When no lead is plugged in, a sprung flap closes a charger's socket. This part keeps rain and dust out between flap and socket rim.

Datum: the socket's well, a circle of 51.8 mm cut off by a flat 18.9 mm above its centre.

- Rim: a flat land from 1.15 to about 2.3 mm outside the well's outline.
- Flap: a raised seat from 0.4 to 2.6 mm outside it, parallel to the rim, 2.25 mm away when shut. Along the flat it ends at 2.3 mm, to clear the hinge's neck.
- The flap's spring leaves about 3 N at the middle of the socket. The flap must close fully with that.
- It travels with the flap through 91 degrees and must not come off.
- Rain, sun at the edges, -30 to +50 °C.

Only 3 N is available to close the flap, so the seal has to be very soft. Solid rubber would hold the flap open.

Soft foam, 3 mm thick, is squeezed by 0.75 mm in the 2.25 mm gap, a quarter of its height. It needs about 9 kPa for that. The rim's land is some 170 mm long and just under 1.2 mm wide, or 200 mm², which makes 1.8 N. The spring closes it with some force to spare.

The ring follows the well's outline, flat included, from 0.4 mm inside it to 2.6 mm outside. It covers the whole land with some margin for play in the hinge. Its web of 3 mm is wide enough to be cut and handled without tearing.

It is die-cut in one piece from self-adhesive sheet and stuck to the flap's seat. There it is out of the way of the plug, which would scrape it off the rim.

The model, in FreeCAD:

```python
"""Flap seal."""

import math

import FreeCAD as App
import Part
from FreeCAD import Vector

WELL_D = 51.8
WELL_FLAT = 18.9
FLAP_SEAL = (-0.4, 2.6)
SEAL_T = 3


def dee(by=0, d=WELL_D, flat=WELL_FLAT):
    """The Type 2 outline, flat up."""
    r = d / 2 + by
    y = flat + by
    x = math.sqrt(r**2 - y**2)
    left, right = Vector(-x, y, 0), Vector(x, y, 0)
    arc = Part.Arc(left, Vector(0, -r, 0), right).toShape()
    line = Part.LineSegment(right, left).toShape()
    return Part.Face(Part.Wire([arc, line]))


inner, outer = FLAP_SEAL
height = Vector(0, 0, SEAL_T)
seal = dee(outer).extrude(height).cut(dee(inner).extrude(height))

result = seal
Part.show(result)
```
